Under the base of a robot arm, a loop of cables needs a closed room to twist in. This part is that room's wall. All positions are from the underside of the steel plate above and the axis of its 190 mm hole.

- The cable bundle is 28 mm thick. Its middle hangs 140 mm below the plate, and its outside swings up to 95 mm from the axis.
- The lower end carries a steel ring, 236 mm outside and 192 mm inside, to which a hatch is screwed.
- Steel plates stand 128 mm to the left and right. Another stands 112 mm behind and reaches 98 mm down.
- It bears only its own weight and that of ring and hatch, but the whole assembly rolls upside down.
- Cutting dust and splashes must stay out (IP54).
- 200 a year.

A round wall follows the hole and the swinging loop, and has no corners to chafe the cables. Steel tube would give it with two saw cuts, but 200 mm is no stock size. With the same wall, 193.7 mm tube has a bore of 185.7 mm, too narrow for the loop, and 219.1 mm tube would come within 2.5 mm of the rear plate. At 31 m a year, a special size isn't worth a mill's run. So the wall is rolled from 4 mm sheet, cut 616 mm long. Its seam is welded through from end to end to keep it tight, and ground flush inside, where the cables pass closely.

The tube is 200 mm outside with a 4 mm wall. Its 192 mm bore leaves 1 mm around the loop's 95 mm radius and matches the ring. It also stands 1 mm back from the edge of the plate's hole, so it lands wholly on the plate. The outside clears the rear plate by 12 mm.

Length follows from the loop: 140 mm plus half the bundle is 154 mm, so the tube is 155 mm long. That also puts the ring, whose 118 mm radius would foul the rear plate, well below that plate's edge at 98 mm.

S235 welds readily to the plate and the ring, and continuous welds keep dust out. It's painted with them afterwards.

CAD program (CadQuery, mm):

```python
"""Cable pan. z = 0 is the end at the plate's underside, and z points down."""

import cadquery as cq

PAN_D = 200
PAN_WALL = 4
PAN_DEPTH = 155
bore = PAN_D - 2 * PAN_WALL
outside = PAN_D
width = PAN_DEPTH

result = cq.Workplane("XY").circle(outside / 2).circle(bore / 2).extrude(width)
```
